- Outer skin round the open side of a belt drive, where people walk past with boards.
- Datum: the cutter spindle's axis, x toward the motor, y toward the machine's column; heights from the middle of the milling head.
- Motor axis at x 375, y -33.
- Inside is a closed belt case, from 208 to 128 mm below the datum, with its 2 mm floor and 6 mm lid. Its ends have radii of 56 round the spindle and 86 round a point 20 mm beyond the motor's axis.
- Two ears on the case's lid reach 107 mm from the motor's axis, at 100 and 50 degrees clockwise from x. They can back the guard up.
- A flat cover plate, its underside 116 mm below the datum, carries the guard along the front between x 40 and 254.
- The column side needs no cover.
- Occasional knocks, constant vibration, dust.
- 120 a year.

What is wanted is a smooth band with no corners to catch a sleeve or a board. I cut a strip of 2 mm S235 by laser, 78 mm high, and roll both ends; the middle stays straight.

The spindle end has an outside radius of 70 mm, 12 mm clear of the case inside. The motor end has 110. Its inside, at 108, clears the case by 4 mm at the tightest place and the ears by 1. A knock there closes that 1 mm and then lands on the ears, so the thin free end needs no bracket of its own.

The straight part, 374 mm long, is tangent to both arcs. Its top edge meets the cover plate's underside and is stitch-welded to it. The band wraps 83 degrees round the spindle and 71 round the motor, and leaves the column side open. The edges along both skins are broken 0.3 mm. Square corners on the strip would have sharp short edges that can catch a sleeve, so the laser cut rounds all four to a radius of 10 mm, and the broken edges run on round them.

CAD program (FreeCAD, mm):

```python
"""Belt guard. z = 0 is the middle of its height, 155 mm below the brief's datum."""

import math

import FreeCAD as App
import Part
from FreeCAD import Vector

SHEET_BREAK = 0.3
THIN_SHEET = 2
MOTOR_X = 375
MOTOR_Y = -33
BAND_Z, BAND_MOTOR_R, BAND_SPINDLE_R, BAND_ENDS = (-194, -116), 110, 70, (-184, -30)  # it ends at these angles about the spindle and the motor
BAND_CORNER_R = 10  # square corners would catch a sleeve


def polar(r, angle):
    return r * math.cos(math.radians(angle)), r * math.sin(math.radians(angle))


def break_sheet_edges(sheet, thickness):
    """Where the narrow, cut faces meet the two skins."""
    cut, on_skins = [], []
    for face in sheet.Faces:
        narrow = 2 * face.Area < thickness * sum(edge.Length for edge in face.Edges)
        (cut if narrow else on_skins).extend(face.Edges)
    return sheet.makeChamfer(SHEET_BREAK, [edge for edge in cut if any(edge.isSame(other) for other in on_skins)])


BELT_SPAN, BELT_WAY = math.hypot(MOTOR_X, MOTOR_Y), math.degrees(math.atan2(MOTOR_Y, MOTOR_X))
BAND_NORMAL = BELT_WAY - 90 - math.degrees(math.asin((BAND_MOTOR_R - BAND_SPINDLE_R) / BELT_SPAN))


def make_belt_guard():
    def arc(centre, radius, start, end):
        return [Vector(*centre) + Vector(*polar(radius, angle)) for angle in (start, (start + end) / 2, end)]

    sides = [arc((0, 0), BAND_SPINDLE_R - inset, BAND_ENDS[0], BAND_NORMAL) + arc((MOTOR_X, MOTOR_Y), BAND_MOTOR_R - inset, BAND_NORMAL, BAND_ENDS[1]) for inset in (0, THIN_SHEET)]
    outer, inner = sides[0], sides[1][::-1]
    edges = []
    for points, following in ((outer, inner), (inner, outer)):
        edges.append(Part.Arc(*points[:3]).toShape())
        edges.append(Part.makeLine(*points[2:4]))
        edges.append(Part.Arc(*points[3:]).toShape())
        edges.append(Part.makeLine(points[-1], following[0]))
    profile = Part.Face(Part.Wire(edges))

    width = BAND_Z[1] - BAND_Z[0]
    band = profile.translated(Vector(0, 0, -width / 2)).extrude(Vector(0, 0, width))
    band = band.makeFillet(BAND_CORNER_R, [edge for edge in band.Edges if edge.Length < 2 * THIN_SHEET])  # the short edges at the strip's corners
    return break_sheet_edges(band, THIN_SHEET)


result = make_belt_guard()
Part.show(result)
```
